A high-voltage fuse link needs an end cap that is both its contact and its closure; a trip pin fires out through it.

Datum: the end face of an inner copper cap, 51.6 mm across, already fixed on a porcelain barrel. Outward is positive.
- Spring clips grip a contact 45 ±1 mm across and 33 to 35 mm long. It starts at a shoulder 0.75 to 1.25 mm above the datum.
- The inner cap's side must pass 40 A into this cap through a lasting tight joint.
- The barrel has a land 51 mm across from -19.5 to -23 mm, then a groove to -25.5 mm with a 47 mm floor.
- An O-ring of 3 mm cord lies on a 47 mm floor above the land and needs 10 to 30 % squeeze.
- A second O-ring, 16 × 5 mm, stands on a brim at +30.1 mm and needs the same squeeze from the end wall.
- The pin is 10 mm across, on the axis.
- 30,000 a year, indoors, damp.

The contact needs copper, and a thin stepped cup suits drawing: bar would mostly become chips. One sheet thickness of 1 mm puts the shoulder in its band. Nickel plating protects the surface.

The contact is 45 × 34 mm. That places the inside of the end wall at +34 mm, so the 5 mm ring is squeezed to 3.9 mm, or 22 %. A 12 mm hole clears the pin by 1 mm all round.

The skirt is drawn to a 51.2 mm bore, 0.4 mm tighter than the inner cap, with a flared mouth to start it. Pressing stretches it by 0.16 mm a side, about 0.6 %, which is past yield. The grip therefore depends little on exact sizes. The bore ends at 51.5 mm and squeezes the thinner O-ring by 25 %.

Last, the rim is rolled in to 48 mm across, behind the land, where it hooks 1.5 mm deep. The live outside corners are rounded, the shoulder by 2.5 mm and the end by 3 mm.

CAD program (build123d, mm):

```python
"""Striker cap. z points outward; z = 0 is the cap's outer end face, at +35 mm from the inner cap's end face."""

from build123d import *

contact_r = 22.5
contact_l = 34
skirt_l, end_round, shoulder_round, neck_round = 25, 3, 2.5, 1
cap_t, press_fit = 1, 0.04  # sheet, and the grip a side that is left once it is pressed on
cap_stretch, flare, flare_l = 0.16, 1.3, 3.5  # a side: how far pressing widens the skirt, and its lead-in
exit_d = 12
seat_r = 25
groove_depth = 1.5
land_r = 25.5
inner_t = 0.8
skirt_r = seat_r + inner_t + cap_t - press_fit
rim_r = land_r - groove_depth


def half_section(*corners):
    """A sketch to revolve about z, through corners (r, z) or (r, z, fillet)."""
    with BuildSketch() as sketch:
        Polygon(*[c[:2] for c in corners], align=None)
        for r, z, size in [c for c in corners if len(c) == 3]:
            fillet(sketch.vertices().sort_by_distance((r, z, 0))[0], size)
    return Plane.XZ * sketch.sketch


def outer_cup(straight=None):
    """straight: how much longer the skirt is before it is pressed on and its rim is rolled into the groove."""
    outer = skirt_r if straight is None else skirt_r - cap_stretch
    rim, bore, bend = -contact_l - skirt_l, outer - cap_t, shoulder_round - cap_t
    if straight is None:
        mouth = [(outer, rim, shoulder_round), (rim_r, rim), (rim_r, rim + cap_t), (bore, rim + cap_t, bend)]
    else:
        rim -= straight
        mouth = [(outer, rim + flare_l), (outer + flare, rim), (bore + flare, rim), (bore, rim + flare_l)]
    with BuildPart() as cap:
        revolve(half_section(
            (0, 0), (contact_r, 0, end_round), (contact_r, -contact_l, neck_round),
            (outer, -contact_l, shoulder_round), *mouth, (bore, -contact_l - cap_t, bend),
            (contact_r - cap_t, -contact_l - cap_t, neck_round + cap_t),
            (contact_r - cap_t, -cap_t, end_round - cap_t), (0, -cap_t)), Axis.Z)
    return cap.part


straight = None

with BuildPart() as cap:
    add(outer_cup(straight))
    Hole(exit_d / 2)

result = cap.part
```
